- Links the shoulder and elbow joints of a treatment robot's arm. The two axes are parallel, 380 mm apart.
- Datum: x along the shoulder axis, z toward the elbow, x = 0 in the arm's middle plane.
- Shoulder output: flange 90 mm across, face at x = −39, z = 0, looking to −x. Twelve M4 on a 77 mm circle in 22.5° steps, none on the y and z axes; 4 mm dowel 33.75° from +z toward +y.
- Elbow output: flange 74 mm across, face at x = 51, z = 380, looking to +x. Twelve M3 on 62 mm, same pattern; 3 mm dowel 33.75° from −z toward +y.
- The joints' housings end at x = −20 (120 mm across) and x = 34 (102 mm). Keep 1 mm off.
- Screws of class 12.9 are driven from behind each flange once the link is in place, and the arm is closed afterwards.
- A cable plug 16 mm across passes inside.
- Brake torque: 242 N·m at the shoulder, 121 at the elbow.
- 300 a year, indoors.

The flanges face opposite ways on opposite sides of the middle plane, so the link has to cross over between them. A hollow S does this without a joint. At 300 a year I sand cast it in A356 round a core, with 4.5 mm walls, and mill only the seats and the two end rims. As cast, a rim could stand 1 mm proud, which is the whole gap to the joint's housing.

The waist is about 59 × 53 mm. There, 242 N·m gives some 27 MPa, which is low for this alloy after heat treatment.

Each end has a milled pocket, 90 mm across and 18 deep at the shoulder, 74 and 16 at the elbow, that centres the flange. The webs behind are 9.5 and 8.5 mm thick, with a counterbore for each screw head that leaves 8 and 7 mm under it. Holes of 25 and 23 mm through the webs pass the 16 mm plug. The pocket already centres, so the dowel only sets the angle and stands in a radial slot 1 mm longer than wide.

Opposite each web the casting is cut open on a slanted plane, with three M3 lugs for the cover.

The model, in build123d:

```python
"""Upper arm."""

import math
from functools import cache
from build123d import *

SEAM = 1
LEAD_IN = 0.5
PITCH = {2: 0.4, 2.5: 0.45, 3: 0.5, 4: 0.7, 5: 0.8, 6: 1, 8: 1.25, 12: 1.75}
CLEAR = {2: 2.4, 2.5: 2.9, 3: 3.4, 4: 4.5, 5: 5.5, 6: 6.6, 8: 9}
COUNTERBORE = {3: 6, 4: 8, 5: 10, 6: 11}
BOLT_START = 22.5
PIN_SLOT = 1  # a dowel that only clocks stands in a radial slot, so much longer than wide
POST_HEIGHT = 10
HAT_FLANGE = 4
REGISTER = 2
LIP = 1.5
SEAL_WIDTH = 4
WAVE_FITTED = 1
WINDING = 4
MAGNET = 4
ENCODER_ROOM = 7
BRAKE_HUB = 7
CUP_FLOOR = 5.5


class Joint:
    """One size of joint. z runs toward the output from the seat in the housing."""

    def __init__(self, **sizes):
        self.__dict__.update(sizes)
        self.shaft_d, self.bearing_d, self.bearing_w = self.bearing
        self.sleeve_d, self.sleeve_bearing_d = self.sleeve_bearing
        self.end_d, self.flats, self.lip_d, self.seal_d = self.shaft_d - 1, self.shaft_d - 2, self.shaft_d + 5, self.shaft_d + 8
        self.body_d, self.tie_pcd, self.brake_d = self.stator_d + 12, self.stator_d + 6, self.stator_d - 6
        self.case_d, self.hub_d, self.brake_pcd = self.body_d - 0.6, self.rotor_d - 2 * MAGNET, self.stator_d - 14
        self.spigot_d, self.well_d, self.collar_d = self.outer_pcd - self.bolt - 6, self.outer_d + 1, self.sleeve_d + 4
        self.nose_d, self.nose_seal_d, self.nose_seal_w = self.nose_seal
        self.face_ring_d = self.cup_d + 1.5
        self.lead_r, self.reader_r = self.stator_d / 2 + 2.5, self.track_d / 2 + 4
        self.z_ring = self.plate + HAT_FLANGE
        self.z_out = self.plate + self.gear_length
        self.z_spline = self.z_out - self.spline_w
        self.z_heads = self.z_spline - 3
        self.z_face = self.z_out + self.flange_t
        self.z_lip = self.bearing_w + WAVE_FITTED
        self.z_boss = self.z_lip + LIP + SEAL_WIDTH
        self.z_nose_seal = self.z_out + 1 + self.nose_seal_w
        self.z_core = -1 - WINDING
        self.z_end = -self.stator_length - 5
        self.z_bearing = self.z_end + REGISTER - self.bearing_w
        self.z_plate = self.z_bearing - LIP
        self.z_tail = self.z_plate - ENCODER_ROOM - 1 - BRAKE_HUB
        self.z_brake = self.z_plate - ENCODER_ROOM - self.brake_length
        self.z_cup = self.z_brake - CUP_FLOOR
        self.z_board = self.z_cup - POST_HEIGHT
        self.sink = self.z_heads + self.bolt  # the seat lies so far inside the housing
        self.pocket = self.z_face - self.sink - SEAM  # and the flange so far inside the link
        self.seat_thread = self.bolt_length - self.z_heads + 1
        self.seat_ring = self.seat_thread + 5


LARGE = Joint(size=25, outer_d=110, outer_pcd=102, ring_d=90, inner_pcd=77, spline_d=85, cup_d=63, gear_length=34, spline_w=10,
              plate=5, flange_t=10, web=8, bolt=4, bolt_length=35, flange_bolt_length=25, tie_length=40,
              stator_d=76, rotor_d=46, stator_length=24, brake_length=13, track_d=49, board_d=70, post_pcd=62,
              bearing=(25, 37, 7), sleeve_bearing=(17, 23), shaft_bore=18, cable_bore=14, power_d=5, seam_d=(112, 117),
              bearing_name=6805, sleeve_bearing_name=6703, watts=400, motor_torque=1.5, brake_torque=2, ratio=121, rated=135, peak=200,
              rim_holes=12, ring_holes=16, flange_bolts=(4, 0), nose_seal=(22, 28, 4), spring_strip=0.55, spring_waves=4, preload=250, phase_amps=20,
              grams=dict(stator=430, magnets=70, brake=290, disc=14, hub=11, flexspline=115, spline=190, wave=170, outer=420, inner=440))
MEDIUM = Joint(size=20, outer_d=90, outer_pcd=84, ring_d=74, inner_pcd=62, spline_d=70, cup_d=51, gear_length=29, spline_w=8,
               plate=4, flange_t=9, web=7, bolt=3, bolt_length=30, flange_bolt_length=20, tie_length=40,
               stator_d=60, rotor_d=37, stator_length=22, brake_length=12, track_d=39, board_d=70, post_pcd=62,
               bearing=(20, 32, 7), sleeve_bearing=(15, 21), shaft_bore=15.75, cable_bore=12, power_d=5, seam_d=(92, 99),
               bearing_name=6804, sleeve_bearing_name=6702, watts=220, motor_torque=0.7, brake_torque=1, ratio=121, rated=64, peak=107,
               rim_holes=12, ring_holes=16, flange_bolts=(4, 0), nose_seal=(18, 24, 3), spring_strip=0.4, spring_waves=4, preload=160, phase_amps=20,
               grams=dict(stator=240, magnets=45, brake=160, disc=8, hub=9, flexspline=75, spline=110, wave=95, outer=230, inner=250))
SHOULDER_ROWS = (
    (-20, -60, -20, 60, 60, 2), (-19.6, -60.4, -4, 60, 60, 2), (-19, -61, 30, 61, 60, 2), (-18.5, -62, 78, 62, 60, 2.1),
    (-18.5, -63.5, 120, 44, 59, 2.3), (-21, -66, 119, -5, 58, 2.4), (-34, -70, 104, -48, 57, 2.3), (-51, -80, 84, -82, 57, 2.2),
    (-55, -108, 67, -112, 58, 2), (-60, -140, 60, -142, 60, 2), (-60, -168, 60, -168, 60, 2), (-60, -186, 60, -186, 60, 2))
ELBOW_ROWS = (
    (-34, -51, -34, 51, 51, 2), (-33.6, -51.4, -18, 51, 51, 2), (-33, -52, 18, 52, 51, 2), (-32.5, -53, 70, 52, 51, 2.1),
    (-32.5, -55, 115, 37, 50, 2.3), (-34, -58, 114, -6, 49, 2.4), (-39, -66, 90, -48, 47, 2.2), (-44, -84, 66, -84, 45, 2),
    (-45, -108, 54, -110, 46, 2), (-51, -134, 51, -135, 51, 2), (-51, -156, 51, -156, 51, 2), (-51, -172, 51, -172, 51, 2))
WRIST_ROWS = (
    (-48, -43, -48, 43, 43, 2), (-47, -43.3, -32, 43, 43, 2), (-45.5, -44, 5, 43, 43, 2), (-44.5, -46, 56, 43, 43, 2.1),
    (-44, -49, 98, 31, 42, 2.3), (-43, -54, 96, -8, 42, 2.4), (-42, -64, 71, -45, 41, 2.2), (-40, -88, 51, -87, 40, 2),
    (-39, -116, 41, -116, 39, 2), (-39, -139, 39, -139, 39, 2), (-39, -155, 39, -155, 39, 2))
UPPER_ARM_ROWS = (
    (-21, 59, -21, -59, 59, 2), (-22, 59.3, -34, -59, 59, 2), (-24, 60, -66, -54, 54, 2), (-27, 62, -104, -48, 51, 2.2),
    (-29, 66, -128, -16, 50, 2.3), (-31, 75, -118, 40, 47, 2.3), (-33, 100, -97, 100, 41, 2.2), (-20, 138, -72, 160, 35, 2.1),
    (20, 181, -25, 214, 30, 2), (67, 226, 23, 253, 28, 2), (99, 280, 42, 292, 35, 2.1), (118, 340, 41, 316, 42, 2.3),
    (126, 396, 39.5, 324, 44, 2.3), (106, 422, 38, 327, 44, 2.2), (72, 426, 37, 329, 47, 2), (47, 430, 36, 329.7, 50, 2), (35, 430, 35, 330, 50, 2))
FOREARM_ROWS = (
    (51, 173, -51, 173, 51, 2), (51, 185, -51, 185, 51, 2), (49, 207, -50, 205, 49, 2), (28, 250, -52, 234, 38, 2),
    (-8, 290, -70, 264, 32, 2.1), (-42, 325, -96, 302, 32, 2.2), (-53, 355, -114, 346, 36, 2.3), (-53, 369, -129, 400, 39, 2.3),
    (-52, 374, -131, 447, 40, 2.3), (-51, 376, -98, 461, 41, 2.1), (-50, 376.7, -63, 463, 43, 2), (-49, 377, -49, 463, 43, 2))
CAST_WALL = 4.5
CAST_FILLET = 3
PAD_SUNK = 1.5  # the pads of a lid locate it in counterbores
LID_BOLT = 3
LID_BOLT_IN = 7
LID_PAD = 6.5
LUG = 12
LUG_DEPTH = 13
LIDS = {
    "Shoulder": (SHOULDER_ROWS, (48, 61), (75, -99)), "Elbow": (ELBOW_ROWS, (44, 52), (67, -85)), "Wrist": (WRIST_ROWS, (31, 43), (56, -77)),
    "Upper arm root": (UPPER_ARM_ROWS, (-76, -52), (-101, 86)), "Upper arm top": (UPPER_ARM_ROWS, (71, 426), (104, 302)),
    "Forearm": (FOREARM_ROWS, (-90, 460), (-113, 348))}


def faired(rows, u):
    """The section at u (0 to 1) on the cubic B-spline that the rows steer."""
    spans = len(rows) - 3
    k, t = min(int(u * spans), spans - 1), u * spans
    knots = [0] * 3 + list(range(spans + 1)) + [spans] * 3
    near = list(rows[k:k + 4])
    for level in (1, 2, 3):
        for i in range(3, level - 1, -1):
            a = (t - knots[k + i]) / (knots[k + i + 4 - level] - knots[k + i])
            near[i] = [p + a * (q - p) for p, q in zip(near[i - 1], near[i])]
    return near[3]


def half_section(rows, u, wall=0.0):
    """Half the skin's outline at u, or that of the room inside a wall, which runs past both open ends."""
    x0, z0, x1, z1, half, full = faired(rows, u)
    ends = [Vector(x0, 0, z0), Vector(x1, 0, z1)]
    across = (ends[1] - ends[0]).normalized()
    before, after = faired(rows, max(u - 0.02, 0)), faired(rows, min(u + 0.02, 1))
    runs = [Vector(after[i] - before[i], 0, after[i + 1] - before[i + 1]) for i in (0, 2)]
    ahead = across.cross(Vector(0, 1, 0))
    hand = math.copysign(1, ahead.dot(runs[0] + runs[1]))
    for k, side in enumerate((1, -1)):
        normal = Vector(0, hand, 0).cross(runs[k].normalized() + ahead * hand * 0.5).normalized()
        ends[k] += (across if u in (0, 1) else normal) * side * wall
        ends[k] += ahead * hand * (wall / 3) * ((u == 1) - (u == 0))
    middle, long, wide = (ends[0] + ends[1]) / 2, (ends[1] - ends[0]) / 2, Vector(0, half - wall, 0)
    turns = [math.pi * k / 10 for k in range(11)]
    points = [middle + (long * math.cos(t) + wide * math.sin(t)) / (abs(math.cos(t)) ** full + abs(math.sin(t)) ** full) ** (1 / full) for t in turns]
    return Edge.make_spline(points, [wide, -wide], parameters=turns, scale=False)


@cache
def skin(rows, wall=0.0, start=0, end=1):
    """The outer body of a link, or the room inside its wall: one side is lofted, mirrored and closed."""
    count = max(round(2 * len(rows) * (end - start)), 1)
    sections = [half_section(rows, start + (end - start) * k / count, wall) for k in range(count + 1)]
    side = Shell.make_loft([Wire([edge]) for edge in sections]).face()
    ends = [Face(Wire([edge, edge.mirror(Plane.XZ)])) for edge in (sections[0], sections[-1])]
    return Solid(Shell([side, side.mirror(Plane.XZ), *ends]))


DOWN = (Align.CENTER, Align.CENTER, Align.MAX)


def circle_of(pcd, count, start=0.0, z=0.0):
    """Places on a bolt circle."""
    return [Rot(0, 0, start + 360 * k / count) * Pos(pcd / 2, 0, z) for k in range(count)]


def profile(*corners):
    """The half section of a turned piece, from its corners (diameter, z) or (diameter, z, chamfer)."""
    spots, points = [Vector(c[0] / 2, 0, c[1]) for c in corners], []
    for k, (corner, spot) in enumerate(zip(corners, spots)):
        beside = (spots[k - 1], spots[(k + 1) % len(spots)])
        points += [spot + (other - spot).normalized() * corner[2] for other in beside] if len(corner) > 2 else [spot]
    return Face(Wire.make_polygon(points))


def drill(places, d, depth):
    """A hole down from each place."""
    with Locations(*places):
        Cylinder(d / 2, depth, align=DOWN, mode=Mode.SUBTRACT)


def tap(places, size, depth):
    """A blind thread down from each place, with the tap drill three pitches deeper."""
    drill(places, size, depth)
    drill(places, size - PITCH[size], depth + 3 * PITCH[size])


def pin_slot(places, d, depth):
    """A slot down from each place, as wide as its dowel, and drawn out along its x."""
    with BuildSketch(*places) as slots:
        SlotCenterToCenter(PIN_SLOT, d)
    extrude(slots.sketch, -depth, mode=Mode.SUBTRACT)


def ring_holes(j, z):
    """The gear's output holes; the flange's own screws take some, the link's others."""
    return circle_of(j.inner_pcd, j.ring_holes, BOLT_START, z)


def flange_bolts(j, z):
    return circle_of(j.inner_pcd, *j.flange_bolts, z)


def link_bolts(j, z):
    """In friction they carry one and a half times the brake's torque."""
    return [place for place in ring_holes(j, z) if all((place.position - own.position).length > 1 for own in flange_bolts(j, z))]


def dowel_place(j, z):
    return circle_of(j.inner_pcd, 1, BOLT_START + 180 / j.ring_holes, z)


def link_holes(j, face):
    """What every link has where it meets an output flange; face looks into the link from the flange."""
    drill([face * place for place in link_bolts(j, j.web)], CLEAR[j.bolt], j.web)
    pin_slot([face * place for place in dowel_place(j, j.web + 2)], j.bolt, j.web + 2)


def barrel_face(row, way, j):
    """Where a link's barrel meets its output flange, looking into the link."""
    return Pos(row[0] + way * j.pocket, 0, (row[1] + row[3]) / 2) * Rot(0, way * 90, 0)


UPPER_ARM_FACES = ((LARGE, barrel_face(UPPER_ARM_ROWS[0], -1, LARGE)), (MEDIUM, barrel_face(UPPER_ARM_ROWS[-1], 1, MEDIUM)))


def lid_plane(name):
    """The lid's seat: x runs from its crown to its tip, z outward."""
    _, (x0, z0), (x1, z1) = LIDS[name]
    along = Vector(x1 - x0, 0, z1 - z0).normalized()
    return Plane((x0, 0, z0), along, Vector(along.Z, 0, -along.X) * math.copysign(1, along.Z * x0))


def lid_reach(name):
    """A box that holds the lid and nothing else of its link."""
    length = math.dist(*LIDS[name][1:])
    return Solid.make_box(length + 40, 160, 100, Plane((-20, -80, 0)))


@cache
def lid_body(name, wall=0.0):
    """The part of the skin, or of the room in it, that lies beyond the lid's seat."""
    return (skin(LIDS[name][0], wall).moved(lid_plane(name).location.inverse()) & lid_reach(name)).solid()


def lid_rim(name, wall=0.0):
    return lid_body(name, wall).faces().filter_by(GeomType.PLANE).sort_by(Axis.Z)[0]


@cache
def lid_bolts(name):
    """One at the crown, and a pair at two thirds of the way to the tip."""
    rim = lid_rim(name)
    box = rim.bounding_box()
    x = round(box.min.X + 0.66 * box.size.X)
    width = (rim & Edge.make_line((x, -100), (x, 100))).edge().length
    return [Pos(round(box.min.X + LID_BOLT_IN), 0), *(Pos(x, side * round(width / 2 - LID_BOLT_IN - 0.5)) for side in (-1, 1))]


def lugs(name):
    with Locations(*[lid_plane(name).location * place * Pos(0, 0, 4) for place in lid_bolts(name)]):
        Cylinder(LUG / 2, LUG_DEPTH + 4, align=DOWN, mode=Mode.SUBTRACT)


def lid_seat(name):
    add(lid_reach(name).moved(lid_plane(name).location), mode=Mode.SUBTRACT)
    places = [lid_plane(name).location * place for place in lid_bolts(name)]
    tap(places, LID_BOLT, 8)
    drill(places, LID_PAD + 0.2, PAD_SUNK)


def blend(room, *spot):
    """Rounds the corner between the cast wall and the boss whose inner face lies at that spot."""
    face = min(room.faces().filter_by(GeomType.PLANE), key=lambda f: f.distance_to(spot))
    fillet(face.outer_wire().edges().filter_by(GeomType.BSPLINE), CAST_FILLET)


def barrel_boss(room, radius, x, length, z, toward):
    """The full ring in a barrel, with square shoulders toward the limb so that no wedge of sand is left."""
    with BuildSketch(Plane.YZ.offset(x)) as boss:
        with Locations((0, z)):
            Circle(radius - 1.5)
        with Locations((0, z - toward * 0.3 * radius)):
            Rectangle(2.4 * radius, 2.15 * radius)
    extrude(boss.sketch, length, mode=Mode.SUBTRACT)
    blend(room, x + length, 0, z)


def link_pocket(j, face):
    """The pocket for the output flange, the way for the cables, and the seat of the screws' heads behind the web."""
    way = j.collar_d + 4
    bore = profile((0, -j.pocket - 1), (j.ring_d + 3, -j.pocket - 1), (j.ring_d, -j.pocket + LEAD_IN), (j.ring_d, 0), (way, 0), (way, j.web + 3), (0, j.web + 3))
    revolve(face * bore, Axis.Z.located(face), mode=Mode.SUBTRACT)
    link_holes(j, face)
    drill([face * place for place in link_bolts(j, j.web + 3)], COUNTERBORE[j.bolt], 3)


WEB_STOCK = 1.5  # the web is cast so much thicker, and spot-faced under each head


def link_boss(room, row, way, j, toward):
    barrel_boss(room, row[4], row[0] - way * 5, way * (5 + j.pocket + j.web + WEB_STOCK), (row[1] + row[3]) / 2, toward)


@cache
def upper_arm_room():
    with BuildPart() as room:
        add(skin(UPPER_ARM_ROWS, CAST_WALL))
        link_boss(room, UPPER_ARM_ROWS[0], -1, LARGE, 1)
        link_boss(room, UPPER_ARM_ROWS[-1], 1, MEDIUM, -1)
        lugs("Upper arm root")
        lugs("Upper arm top")
    return room.part


@cache
def make_upper_arm():
    with BuildPart() as arm:
        add(skin(UPPER_ARM_ROWS))
        add(upper_arm_room(), mode=Mode.SUBTRACT)
        lid_seat("Upper arm root")
        lid_seat("Upper arm top")
        for j, face in UPPER_ARM_FACES:
            link_pocket(j, face)
    return arm.part


result = make_upper_arm()
```
